Please design the lower deck of a 117 g quadcopter, arms included. Datum: centre of the deck, x across, y rearwards.

- Motors at (±46, ±34.5). Each has four M2 threads, 2 mm deep, on a 9 mm circle, lying along x and y, and needs 4.5 mm clear in its middle.
- M2 screws into standoffs at (±10, -34.5) and (±8, 40).
- M2 studs for the electronics at (±18.03, 0) and (0, ±18.03).
- Two upright camera plates, 1.5 mm thick, at x = ±9. Each has a 4.2 mm tab centred at y = -40.3 and a nose running forward from y = -47.3.

Each motor lifts 1.9 N. In a crash one motor may take 57 N in any direction. Propellers of 63.5 mm blow down past the arms, so keep those narrow. Three 0.9 mm leads lie along each arm. Outdoor use, dry. We need 300 a year.

The 57 N crash sets the section. I use woven carbon sheet of about 600 MPa along its fibres, 2.5 mm thick, drilled and routed flat in one set-up. Cut the deck with the weave at 45 degrees to x, so that fibres run along all four struts. With the weave along x and y the struts would have only about a third of that strength, and one alone would carry just some 21 N. The braces then lie askew to the fibres, but a sideways blow puts at most 57 x 1.41 / (3 x 2.5) = 11 MPa in them, which is little.

Each arm is a triangle: a 4.2 mm strut at 45 degrees and a 3 mm brace straight across. Sideways blows become push and pull. For an upward blow the strut alone has a modulus of 4.2 x 2.5² / 6 = 4.4 mm³ at 41 mm from the motor, so it carries about 64 N. The windows between strut and brace let the wash through.

Each motor seat spreads into two horns round its four 2.2 mm holes and 4.5 mm relief. The camera plates' slots are 1.6 mm wide, which gives 0.1 mm of play and limits the cutter to that diameter. Their ends stay round, and the slot length lets them locate the tab's corners. The middle has a 12 mm square window, and the nose a round notch of 8 mm radius.

The model, in CadQuery:

```python
"""Bottom plate."""

import math
import cadquery as cq

SIDES = (-1, 1)
M2_CLEAR = 2.2
BOTTOM_T = 2.5
MOTOR_X, MOTOR_Y = 46, 34.5
ROTORS = {
    "front right rotor": (-1, -1, 1, -5),
    "front left rotor": (1, -1, -1, 87),
    "rear left rotor": (1, 1, 1, 219),
    "rear right rotor": (-1, 1, -1, 234),
}
FRONT_POST, REAR_POST = (10, -34.5), (8, 40)
POSTS = [(side * x, y) for x, y in (FRONT_POST, REAR_POST) for side in SIDES]
ARM_ROOT, ARM_W, ARM_ANGLE = 12.8, 4.2, 45  # the struts of one side cross at x = ARM_ROOT
ARM_HALF = ARM_W / 2 / math.sin(math.radians(ARM_ANGLE))
BRACE_Y, BRACE_W, SPINE_HALF = 35.3, 3, 10
BRACE_IN, BRACE_OUT = BRACE_Y - BRACE_W / 2, BRACE_Y + BRACE_W / 2
NOSE_Y, NOSE_HALF, TAIL_Y, TAIL_HALF = -49, 12, 42.8, 10.8
LENS_NOTCH_R, LENS_NOTCH_Y = 8, -52.7
HORN_TIP = [(-3.5, 6, 4), (-1.8, 10, 1.5), (2.2, 10, 1.5), (4.6, 4.6, 4), (10, 2.2, 1.5), (10, -1.8, 1.5), (6, -3.5, 3), (2.8, -7, 4)]  # about the motor
SEAT_REACH = 7
ARM_WINDOW = [(SPINE_HALF, 10.5, 4), (SPINE_HALF, 26, 4), (16, BRACE_IN, 4)]
ARM_WINDOW_FOOT = 20.5  # x + y along the window's edge beside the stack
MOTOR_PCD, CLIP_RELIEF_D = 9, 4.5  # motor foot: 4 x M2 on a 9 mm circle
BELLY_WINDOW, WINDOW_R = 12, 2
CHEEK_X = 9
CHEEK_T = 1.5
TAB_Y = -40.3
TAB_L = 4.2
NOSE_SLOT_Y = -47.3
SLOT_PLAY = 0.1
STACK_PITCH, STACK_TURN = 25.5, 45
STACK_R = STACK_PITCH / math.sqrt(2)
TALL_POSTS, SHORT_POST = [(-STACK_R, 0), (STACK_R, 0), (0, STACK_R)], (0, -STACK_R)


def outline(corners):
    """A sketch through (x, y, corner radius)."""
    points = [(x, y) for x, y, _ in corners]
    sketch = cq.Sketch().polygon([*points, points[0]])
    for x, y, radius in corners:
        sketch = sketch.reset().vertices(cq.selectors.NearestToPointSelector((x, y, 0))).fillet(radius)
    return sketch.reset()


def both_sides(half):
    return half + [(-x, y, radius) for x, y, radius in reversed(half)]


def fore_and_aft(rear):
    return [(x, -y, radius) for x, y, radius in reversed(rear)] + rear


def motor_holes():
    return [(sx * MOTOR_X + dx * MOTOR_PCD / 2, sy * MOTOR_Y + dy * MOTOR_PCD / 2) for sx, sy, *_ in ROTORS.values() for dx, dy in ((1, 0), (0, 1), (-1, 0), (0, -1))]


outer, inner = ARM_ROOT + ARM_HALF, ARM_ROOT - ARM_HALF
arm = [(21.2, 1.4, 2.5), (outer + 3.8, 3.8, 1.2), (outer + MOTOR_Y - SEAT_REACH, MOTOR_Y - SEAT_REACH, 2.5),
       *[(MOTOR_X + x, MOTOR_Y + y, radius) for x, y, radius in reversed(HORN_TIP)], (MOTOR_X - SEAT_REACH, BRACE_OUT, 2.5)]
edge = [(NOSE_HALF, NOSE_Y, 1.5), (NOSE_HALF, -BRACE_OUT, 3), *fore_and_aft(arm), (TAIL_HALF, BRACE_OUT, 3), (TAIL_HALF, TAIL_Y, 2.6)]
window = [*ARM_WINDOW, (inner + BRACE_IN, BRACE_IN, 2.5), ((ARM_WINDOW_FOOT + inner) / 2, (ARM_WINDOW_FOOT - inner) / 2, 2.5)]
arm_windows = [outline([(sx * x, sy * y, radius) for x, y, radius in window]) for sx, sy, *_ in ROTORS.values()]
belly_window = cq.Sketch().rect(BELLY_WINDOW, BELLY_WINDOW, angle=STACK_TURN).vertices().fillet(WINDOW_R).reset()
windows = cq.Workplane("XY").placeSketch(*arm_windows, belly_window).extrude(BOTTOM_T)

plate = (
    cq.Workplane("XY")
    .placeSketch(outline(both_sides(edge)))
    .extrude(BOTTOM_T)
    .cut(windows)
    .pushPoints([(sx * MOTOR_X, sy * MOTOR_Y) for sx, sy, *_ in ROTORS.values()])
    .circle(CLIP_RELIEF_D / 2)
    .cutBlind(BOTTOM_T)
)

# The lens notch and the slots that take the camera plates.
slot_width = CHEEK_T + SLOT_PLAY
slot_length = TAB_L + SLOT_PLAY - math.sqrt(slot_width**2 - CHEEK_T**2)  # the round ends locate the tab's corners
plate = (
    plate.pushPoints([(0, LENS_NOTCH_Y)])
    .circle(LENS_NOTCH_R)
    .cutBlind(BOTTOM_T)
    .pushPoints([(side * CHEEK_X, y) for side in SIDES for y in (TAB_Y, NOSE_SLOT_Y - TAB_L / 2)])
    .slot2D(slot_length + slot_width, slot_width, 90)
    .cutBlind(BOTTOM_T)
)

result = (
    plate.pushPoints([*motor_holes(), *POSTS, *TALL_POSTS, SHORT_POST])
    .circle(M2_CLEAR / 2)
    .cutBlind(BOTTOM_T)
)
```
